The output of an RC servo takes 0.73 N m from its last pinion to the horn, with 36 N sideways at its tip. Heights start at its underside. The pinion has 11 teeth of module 0.5, 20 degrees, shifted outward by 0.4 module, 10.5 mm away, from 1.6 to 5.2. An 8 mm bearing ring, 2 mm wide, sits inside the underside; a 6 x 10 x 2.5 mm bearing has its lower face at 7.4, with 0.15 end float. The cover's collar, bored 6.2 mm, surrounds the shaft from 10.05 to 10.8. A wheel on the pinion's axis reaches within 3.54 mm of this axis from 5.2 to 7.1. The horn needs a 25-tooth spline, 5.9 mm over 90-degree V grooves with a 5.2 root, 4 mm long, ending at 14.8, and an M3 screw. A coupler 4.51 x 5.1 mm, its corners rounded to 1.1 mm, from 2.2 to 3.7, must slide 0.15 mm each way along its length. A 1.5 mm stop pin stands 5.6 mm off the axis, in line with that slide. The shop has no spline hob; 30,000 a year, light.

I make wheel, shaft and spline in one piece, so no joint has to pass 0.73 N m. At the threaded spline root the shear is 730 / 24.5 = 30 MPa, well within 7075-T6, which also keeps the moving mass low. It is nickel-plated in finish.

The shaft, thread and rim are turned in one holding, and the bearing seat is bored on that rim, so both bearings share an axis. The journal is 5.995 mm, a push fit. Its shoulder is 6.5 mm across, wide enough for the bearing's inner ring and 0.29 mm clear of the neighbouring wheel.

The wheel has 31 teeth with a 3.2 mm face. Its 13.8 mm hub runs down to the underside to house the bearing and the stop pin's 1.49 mm press hole. A 5.4 x 4.5 mm slot takes the coupler: pinched across, free lengthwise. Without a spline hob, the 25 grooves are milled one by one and run out on a short cone above the journal.

The model, in FreeCAD:

```python
"""Output gear. Wheel, journal and spline in one piece. The smooth journal reaches up into the cover's collar.

The part's underside lies on z = 0. The Z_ values are heights in the whole servo, where that underside is at 15.6.
"""

import FreeCAD as App
import Part
from FreeCAD import Vector
from math import acos, cos, pi, radians, sin, tan

PRESSURE_ANGLE, PINION_BACKLASH = 20, 0.01
STAGES = [
    dict(module=0.3, pinion=10, wheel=50, face=0.8, shift=0.4, backlash=0.06),  # motor to first gear
    dict(module=0.3, pinion=11, wheel=49, face=1.2, shift=0.4, backlash=0.05),  # first to second
    dict(module=0.3, pinion=15, wheel=45, face=1.9, shift=0.3, backlash=0.04),  # second to third
    dict(module=0.5, pinion=11, wheel=31, face=3.2, shift=0.4, backlash=0.06),  # third to output
]
WHEELS = [dict(module=s["module"], teeth=s["wheel"], shift=-s["shift"], backlash=round(s["backlash"] - PINION_BACKLASH, 2)) for s in STAGES]
FACES = [s["face"] for s in STAGES]
Z_DECK = 13.1
DECK_T = 1.0
Z_DECK_TOP = Z_DECK + DECK_T
END_FLOAT = 0.15  # in all, of the gears on each pin and of the output
GEAR_GAP = 0.4
BUSH_PROUD = 0.15
PIP_H = 0.1
CENTRE_PLAY = END_FLOAT / 3
Z_DECK_THRUST = Z_DECK_TOP + BUSH_PROUD  # face of the bush under the gears on the pinion's axis
Z_FIRST_WHEEL = Z_DECK_THRUST + CENTRE_PLAY + PIP_H
Z_SECOND_WHEEL = Z_FIRST_WHEEL + FACES[0] + GEAR_GAP
Z_THIRD_PINION = Z_SECOND_WHEEL + FACES[1] + GEAR_GAP
Z_THIRD_WHEEL = Z_THIRD_PINION + FACES[3] + GEAR_GAP
Z_COVER_THRUST = Z_THIRD_WHEEL + FACES[2] + PIP_H + CENTRE_PLAY  # face of the bush over those gears
Z_BOSSES = Z_COVER_THRUST + BUSH_PROUD  # lower face of the upper bearing
PIN_PRESS_BORE = 1.49
LEAD_IN = 0.1
SPLINE_D, SPLINE_ROOT_D, SPLINE_TEETH, SPLINE_L, SPLINE_CHAMFER = 5.9, 5.2, 25, 4, 0.5
SPLINE_DEPTH = (SPLINE_D - SPLINE_ROOT_D) / 2  # the grooves run out over the same length, inside the collar
Z_SPLINE_TOP = 30.4
HORN_THREAD = 3
HORN_TAP_DRILL = 2.5
HORN_COUNTERSINK = 3.9
HORN_THREAD_L, HORN_DRILL_L = 5, 6.2
UPPER_BEARING = dict(bore=6, outside=10, width=2.5)  # MR106ZZ in the narrow width
LOWER_BEARING = dict(bore=5, outside=8, width=2)  # MR85
LOWER_SEAT_D = LOWER_BEARING["outside"] - 0.01  # N7: its outer ring turns with the gear
JOURNAL_D = UPPER_BEARING["bore"] - 0.005  # h6, a push fit
Z_UPPER_BEARING = Z_BOSSES
Z_OUTPUT = Z_SECOND_WHEEL  # underside of the output gear and of its lower bearing, at the bottom of their float
OUTPUT_HUB_D, OUTPUT_SHOULDER_D = 13.8, 6.5
LOWER_RELIEF_D = 6.8
RELIEF_H = 0.15
STOP_RADIUS = 5.6
COUPLER_L, COUPLER_W, COUPLER_H, COUPLER_R = 5.4, 4.5, 1.5, 1.1
COUPLER_GAP = 0.2
Z_COUPLER = Z_OUTPUT + LOWER_BEARING["width"] + COUPLER_GAP


def polar(radius, angle):
    return Vector(radius * cos(angle), radius * sin(angle), 0)


def tip_diameter(module, teeth, shift, **_):
    return module * (teeth + 2 + 2 * shift)


def gear_outline(module, teeth, shift, backlash):
    """Involute spur teeth, one of them on +x. Each flank is an arc through three points of the involute, and the root is rounded."""
    pressure = radians(PRESSURE_ANGLE)
    base = module * teeth / 2 * cos(pressure)
    tip = tip_diameter(module, teeth, shift) / 2
    root = tip - 2.25 * module
    heel = root + 0.25 * module
    foot = max(base, heel)
    thickness = module * (pi / 2 + 2 * shift * tan(pressure)) - backlash

    def half_tooth(radius):
        local = acos(min(base / radius, 1))
        return thickness / (module * teeth) + tan(pressure) - pressure - tan(local) + local

    flank = [(r, half_tooth(r)) for r in (foot, (foot + tip) / 2, tip)]
    pitch, foot_angle = 2 * pi / teeth, flank[0][1]
    edges = []
    for k in range(teeth):
        middle = k * pitch
        rise = [polar(r, middle - half) for r, half in flank]
        fall = [polar(r, middle + half) for r, half in reversed(flank)]
        if foot > heel:
            edges.append(Part.LineSegment(polar(heel, middle - foot_angle), rise[0]))
        edges.append(Part.Arc(*rise))
        edges.append(Part.Arc(rise[-1], polar(tip, middle), fall[0]))
        edges.append(Part.Arc(*fall))
        if foot > heel:
            edges.append(Part.LineSegment(fall[-1], polar(heel, middle + foot_angle)))
        edges.append(Part.Arc(polar(heel, middle + foot_angle), polar(root, middle + pitch / 2), polar(heel, middle + pitch - foot_angle)))
    return Part.Face(Part.Wire([edge.toShape() for edge in edges]))


def turned(points):
    """Solid of revolution about z, from (radius, height) points."""
    profile = [Vector(r, 0, z) for r, z in points]
    return Part.Face(Part.makePolygon(profile + profile[:1])).revolve(Vector(0, 0, 0), Vector(0, 0, 1), 360)


OUTPUT_H = Z_SPLINE_TOP - Z_OUTPUT
OUTPUT_TEETH_FROM = Z_THIRD_PINION - Z_OUTPUT
OUTPUT_TEETH_TO = OUTPUT_TEETH_FROM + FACES[3]
OUTPUT_SHOULDER = Z_UPPER_BEARING - END_FLOAT - Z_OUTPUT
OUTPUT_SLOT_TO = Z_COUPLER + COUPLER_H + COUPLER_GAP - Z_OUTPUT
SPLINE_FROM = OUTPUT_H - SPLINE_L
JOURNAL_TO = SPLINE_FROM - SPLINE_DEPTH
OUTPUT_SHAFT = [(SPLINE_D - 2 * SPLINE_CHAMFER, OUTPUT_H), (SPLINE_D, OUTPUT_H - SPLINE_CHAMFER), (SPLINE_D, JOURNAL_TO), (JOURNAL_D, JOURNAL_TO - LEAD_IN),
                (JOURNAL_D, OUTPUT_SHOULDER), (OUTPUT_SHOULDER_D, OUTPUT_SHOULDER), (OUTPUT_SHOULDER_D, OUTPUT_TEETH_TO)]

teeth = gear_outline(**WHEELS[3]).extrude(Vector(0, 0, FACES[3]))
teeth.translate(Vector(0, 0, OUTPUT_TEETH_FROM))
hub, crest, root = OUTPUT_HUB_D / 2, SPLINE_D / 2, SPLINE_ROOT_D / 2
gear = turned([(0, OUTPUT_H), *[(d / 2, z) for d, z in OUTPUT_SHAFT], (hub, OUTPUT_TEETH_TO), (hub, 0), (0, 0)])
gear = gear.fuse(teeth).removeSplitter()

# Spline: 25 V grooves, and the cone on which they run out
corners = [(root, 0), (crest, -SPLINE_DEPTH), (crest + SPLINE_DEPTH, 0), (crest, SPLINE_DEPTH), (root, 0)]
groove = Part.Face(Part.makePolygon([Vector(x, y, JOURNAL_TO) for x, y in corners])).extrude(Vector(0, 0, OUTPUT_H - JOURNAL_TO))
gear = gear.cut([groove.rotated(Vector(0, 0, 0), Vector(0, 0, 1), k * 360 / SPLINE_TEETH) for k in range(SPLINE_TEETH)])
run_out = Part.makeCone(crest, root - LEAD_IN, SPLINE_DEPTH + LEAD_IN, Vector(0, 0, JOURNAL_TO))
run_out.rotate(Vector(0, 0, 0), Vector(0, 0, 1), 180 / SPLINE_TEETH)  # the cone's seam lies under a crest
gear = gear.fuse(run_out).removeSplitter()

# Thread for the horn screw, and its tapping hole
drill, thread, sink = HORN_TAP_DRILL / 2, HORN_THREAD / 2, HORN_COUNTERSINK / 2
drill_to, thread_to = OUTPUT_H - HORN_DRILL_L, OUTPUT_H - HORN_THREAD_L
gear = gear.cut(turned([(0, OUTPUT_H), (sink, OUTPUT_H), (thread, OUTPUT_H - (sink - thread)), (thread, thread_to),
                        (drill, thread_to), (drill, drill_to), (0, drill_to - drill * tan(radians(20)))]))

# Underside: bearing seat, relief, the coupler's slot, and the stop pin's hole
seat, relief = LOWER_SEAT_D / 2, LOWER_RELIEF_D / 2
seat_to = LOWER_BEARING["width"]
gear = gear.cut(turned([(0, seat_to + RELIEF_H), (relief, seat_to + RELIEF_H), (relief, seat_to), (seat, seat_to),
                        (seat, 2 * LEAD_IN), (seat + 2 * LEAD_IN, 0), (0, 0)]))
slot = Part.makeBox(COUPLER_L, COUPLER_W, OUTPUT_SLOT_TO, Vector(-COUPLER_L / 2, -COUPLER_W / 2, 0))
slot = slot.makeFillet(COUPLER_R, [e for e in slot.Edges if e.BoundBox.ZLength > OUTPUT_SLOT_TO / 2])
gear = gear.cut(slot)
gear = gear.cut(Part.makeCylinder(PIN_PRESS_BORE / 2, OUTPUT_TEETH_TO, Vector(STOP_RADIUS, 0, 0)))

result = gear.removeSplitter()
Part.show(result)
```
